Three identical pegs take the blows in the end stop of a robot's base joint. A steel lever, 20 thick, strikes them from the side.

Two stand downward from an iron casting. Their reamed 20 holes go through 23 of metal, with free space behind. The lever runs from 0.5 to 20.5 below the casting's face, and another part passes 22 below it.

The third stands upward from a steel slide. Its reamed 20 hole goes through 25 of metal, and the slide lies flat on a floor, so nothing may stick out below. Here the lever runs from 1.5 to 21.5 above the slide's face.

While the stop gives way in a crash, a peg takes 37 kN at the middle of the lever. The pegs must stay put without screws, in dust and splashes. Yearly need: 3,000.

The peg in the slide is loaded worst, as the lever's middle lies 11.5 above its root. There 37 kN bends it with 425 N m, about 540 N/mm² on a 20 section. Tempered 42CrMo4 yields near 750, so tempered bar is enough, without further hardening. The pegs are turned, then centreless ground, as their fit allows the diameter only 0.013 (20.035 to 20.048) and plain turning holds about 0.021 at best. Blackening follows.

The diameter is 20.04, an s6 press fit in the reamed holes, which holds without screws.

One length has to suit both places. At 46, the peg in the slide stands 22 proud, past the lever's upper face, and ends 1 above the slide's underside. In the casting it is set 19.5 proud, which leaves 2.5 to the part that passes below; the remaining 3.5 stick out into the free space behind.

Both ends have the same 0.8 chamfer, so a peg can be pressed in either way round.

CAD program (FreeCAD, mm):

```python
"""Stop peg."""

import FreeCAD as App
import Part
from FreeCAD import Vector

PEG_D = 20
PEG_LENGTH = 46

STOP_PEG = Part.makeCylinder(PEG_D / 2 + 0.02, PEG_LENGTH, Vector(0, 0, 0), Vector(0, 0, 1))  # s6

rims = [e for e in STOP_PEG.Edges if isinstance(e.Curve, Part.Circle)]
result = STOP_PEG.makeChamfer(0.8, rims)
Part.show(result)
```
